An insulating cap is wanted for both ends of each stator tooth in a 220 V motor, 1.2 million a year, to carry the coil's end turns and two terminal pins. Heights count from the end of the steel stack and radii from the motor's axis: the tooth, one of twelve, is 6.4 mm wide and ends at the rotor's bore at 20.7 mm, the yoke runs from 31.7 to 37.5 mm and has two 1.8 mm holes at 34.4 mm, 3 mm either side of the middle; the coil is 0.85 mm wire in four layers, 3.3 mm deep in all but only two layers, 1.7 mm, at its inner end, and 0.35 mm films from the slots stand 2.3 mm above the steel between radii of 22.9 and 31.7 mm. The pins are 1 mm thick with a 1.14 mm knurl, stand at 33.2 mm, 2.8 mm either side, and have a collar 6.1 mm above their foot on which a circuit board rests at a height of 8 mm.

Walls, bosses and pegs in one small insulating piece call for moulding. PBT with 30 % glass, in a flame-retardant grade, stays stiff next to a hot coil. The mould parts at the face that lies on the steel.

A saddle 3.6 mm high covers the tooth. Its 1.3 mm corner radius starts level with the films' edges at 2.3 mm, so the wire bends well above the steel's sharp corner. It still leans on those edges, which stand 0.35 mm proud of the saddle, but plastic backs them there. The inner wall is 6 mm high, for two layers that reach 5.3 mm. The outer one is 8 mm high, for the full coil at 6.9 mm. Their facing sides stand at 22.9 and 31.7 mm, so the films spring in between them.

The board at 8 mm and the collar at 6.1 mm put the pin's foot 1.9 mm above the steel, with plastic under it. The pin holes are 1.05 mm, free for the shank and tight on the knurl. A notch above each boss lets the wire reach its pin. Two 1.88 mm pegs press into the yoke and stop the cap from swivelling until the coil holds it.

CAD program (CadQuery, mm):

```python
"""Tooth insulator."""

import cadquery as cq

TOOTH_HALF = 3.2
NECK_X = 22.7
YOKE_X = 31.7
PEGS, PEG_D, PEG_H, PEG_GRIP = [(34.4, -3), (34.4, 3)], 1.8, 2.5, 0.08
LINER_LAP = 2.3  # over the insulators at both ends: with the film's edge, over 2.5 of creepage
LINER_X = NECK_X + 0.2
SADDLE_R, LIP_T = 1.3, 1.5
SADDLE_H = LINER_LAP + SADDLE_R
LIP_X = LINER_X - LIP_T / 2
INSULATOR_H, PIN_BOSS_H, PIN_DEPTH = 8, 5.4, 3.5
PIN_SEAT_D = 1.05
PINS = [(33.2, -2.8), (33.2, 2.8)]


def rectangle(width, length, r):
    return cq.Sketch().rect(width, length).vertices().fillet(r).reset()


def level(z):
    return cq.Workplane("XY", origin=(0, 0, z))


# Saddle over the end of the tooth, and the plate on the yoke
saddle = (
    cq.Workplane("YZ", origin=(LIP_X, 0, 0))
    .center(0, SADDLE_H / 2)
    .rect(2 * TOOTH_HALF, SADDLE_H)
    .extrude(YOKE_X + 0.5 - LIP_X)
    .edges("|X and >Z")
    .fillet(SADDLE_R)
)
plate = (
    cq.Sketch()
    .polygon([
        (YOKE_X + 0.5, -7.2), (35.6, -7.2), (36.8, 0), (35.6, 7.2), (YOKE_X + 0.5, 7.2), (YOKE_X + 0.5, -7.2),
    ])
    .vertices("not (<X or >X)")
    .fillet(0.4)
    .reset()
    .vertices(">X")
    .fillet(20)
    .reset()
)
part = saddle.union(level(0).placeSketch(plate).extrude(1.4, taper=1))

# Walls that keep the coil in; the liners spring in between them
lip = level(0).placeSketch(rectangle(LIP_T, 10.6, 0.4)).extrude(6, taper=1)
wall = level(0).placeSketch(rectangle(1.6, 15.8, 0.4)).extrude(INSULATOR_H, taper=1)
part = part.union(lip.translate((LIP_X, 0, 0))).union(wall.translate((YOKE_X + 0.8, 0, 0)))

# A boss for each terminal pin, and a notch over it for the wire's end
boss = cq.Solid.makeCone(1.45, 1.35, PIN_BOSS_H)
part = (
    part.union(level(0).pushPoints(PINS).eachpoint(lambda loc: boss.moved(loc)))
    .cut(level(PIN_BOSS_H).pushPoints(PINS).rect(6, 3).extrude(INSULATOR_H, taper=-2))
    .cut(level(PIN_BOSS_H).pushPoints(PINS).circle(PIN_SEAT_D / 2).extrude(-PIN_DEPTH))
)

# Two tight pegs hold it on the stack and keep it from swivelling
part = (
    part.union(level(0).pushPoints(PEGS).circle((PEG_D + PEG_GRIP) / 2).extrude(-PEG_H))
    .faces("<Z")
    .edges()
    .chamfer(0.3)
)

result = part
```
